- Body of a levelling rod on a palletizing robot; it keeps the hand upright as the arm moves.
- The joints at its two ends are 1,300 mm apart, centre to centre.
- Each end takes a threaded steel stud whose shoulder sits 105 mm from the joint's centre. The stud has a spigot 15.7 mm in diameter and 20 long, and a collar 28.6 across.
- Load: up to 21 kN of compression when all brakes fall in; pull and push in normal work.
- A cover's rubber edge comes within 18 mm of the rod's axis.
- Dusty air. 300 a year.

Buckling decides this rod. I take stock tube in S235, 28.6 mm outside with a 6.35 wall, which has a second moment of 29,600 mm⁴. Over the full 1,300 mm between joints it buckles at π² × 210,000 × 29,600 / 1,300² = 36 kN, 1.7 times the load. Its radius of 14.3 leaves nearly 4 mm to the cover's edge.

The thick wall also leaves a 15.9 mm bore, which takes the studs' spigots as it comes, so the ends need no boring. The length is what the studs leave: 1,300 less 2 × 105, or 1,090 mm, cut square by saw.

Once both studs are welded in, the tube is closed. A 3.4 mm hole through one wall, 60 mm from an end and clear of the spigot, lets the hot air out.

The part in FreeCAD (millimetres):

```python
"""Rear rod."""

import FreeCAD as App
import Part
from FreeCAD import Vector

BOOM = 1300
ROD_D, ROD_WALL, ROD_VENT, EYE_SHANK = 28.575, 6.35, 3.4, 77  # a braked stop puts the rods in compression
STUD_THREAD = 44
STUD_IN = 24
STUD_COLLAR = 8
STUD_SPIGOT = 20
ROD_NECK = STUD_THREAD - STUD_IN + STUD_COLLAR
REAR_ROD_LONG = BOOM - 2 * (EYE_SHANK + ROD_NECK)
X = Vector(1, 0, 0)
Z = Vector(0, 0, 1)


def holes(piece, points, way, d, depth):
    """Plain or tapped holes, from the points into the work."""
    return piece.cut([Part.makeCylinder(d / 2, depth, Vector(*p), way) for p in points])


long = REAR_ROD_LONG

piece = Part.makeCylinder(ROD_D / 2, long)
piece = holes(piece, [(0, 0, 0)], Z, ROD_D - 2 * ROD_WALL, long)
# the vent starts clear of the rod and ends on its axis
piece = holes(piece, [(ROD_D, 0, 3 * STUD_SPIGOT)], -X, ROD_VENT, ROD_D)

result = piece.removeSplitter()
Part.show(result)
```
